Inside an outdoor antenna, coaxial leads with a 6.5 mm jacket run flat along a metal plate to soldered joints. A pull of up to 50 N on a lead outside must not reach the solder, and after the entry gland this clamp is the last thing to stop it. Two M3 threads, 3.5 mm deep, lie in the plate 9 mm to each side of the lead's axis. A circuit board's edge is 8 mm from the screws' centre line, measured along the lead. The clamp must not cut or flatten the coax, and it works from -40 to +60 °C. Six per antenna make 60,000 a year.

A saddle over the lead, drawn down by both screws, holds by friction over a length and spares the jacket. The arch has the jacket's own radius, 3.25 mm, but its crown is only 6.15 mm above the plate. The 6.5 mm lead is therefore squeezed by 0.35 mm, and the feet stop on the plate before the coax is crushed.

PA6 is tough and slightly elastic, and it moulds cheaply at this number. The wall is 2.5 mm throughout. The arch's legs lean 2° so that the core pulls out, and both ends are open along the lead.

The base is 26 x 9 mm. Half its length is 4.5 mm, so it stays 3.5 mm from the board. The holes are 3.4 mm, and an M3 x 6 screw through the 2.5 mm foot uses all 3.5 mm of thread. The grip under 50 N has still to be tested.

The model, in OpenSCAD:

```openscad
// Cable clamp. A saddle that presses the lead onto the metal plate

$fn = 96;

DRAFT = 1;
JACKET_D = 6.5;
M3_CLEAR = 3.4;
CLAMP = [26, 9];
CLAMP_SCREWS = [[-9, 0], [9, 0]];
CLAMP_WALL = 2.5;
CLAMP_BITE = 0.35;
CORNER_R = 3;
eps = 0.01;

// A round-topped arch over the lead, its legs drafted.
module arch(r, below = 0) {
    lean = 2 * DRAFT;
    axis = JACKET_D / 2 - CLAMP_BITE;
    x = r * cos(lean);
    y = axis + r * sin(lean);
    foot = x + (y + below) * tan(lean);
    steps = $fn / 2;
    polygon(concat(
        [[-foot, -below], [foot, -below]],
        [for (i = [0 : steps])
            let (a = lean + (180 - 2 * lean) * i / steps)
            [r * cos(a), axis + r * sin(a)]]
    ));
}

module outline() {
    height = JACKET_D + CLAMP_WALL;
    hull()
        for (sx = [-1, 1], sy = [-1, 1])
            translate([sx * (CLAMP[0] / 2 - CORNER_R), sy * (CLAMP[1] / 2 - CORNER_R), 0])
                cylinder(h = height, r1 = CORNER_R, r2 = CORNER_R - height * tan(DRAFT));
}

// Flange and arch in section, long enough for the outline to trim.
module saddle() {
    rotate([90, 0, 0])
        linear_extrude(height = 2 * CLAMP[1], center = true)
            difference() {
                union() {
                    translate([-CLAMP[0], 0])
                        square([2 * CLAMP[0], CLAMP_WALL]);
                    arch(JACKET_D / 2 + CLAMP_WALL);
                }
                arch(JACKET_D / 2, below = eps);
            }
}

module clamp() {
    difference() {
        intersection() {
            saddle();
            outline();
        }
        for (p = CLAMP_SCREWS)
            translate([p[0], p[1], -eps])
                cylinder(h = CLAMP_WALL + 2 * eps, d = M3_CLEAR);
    }
}

clamp();
```
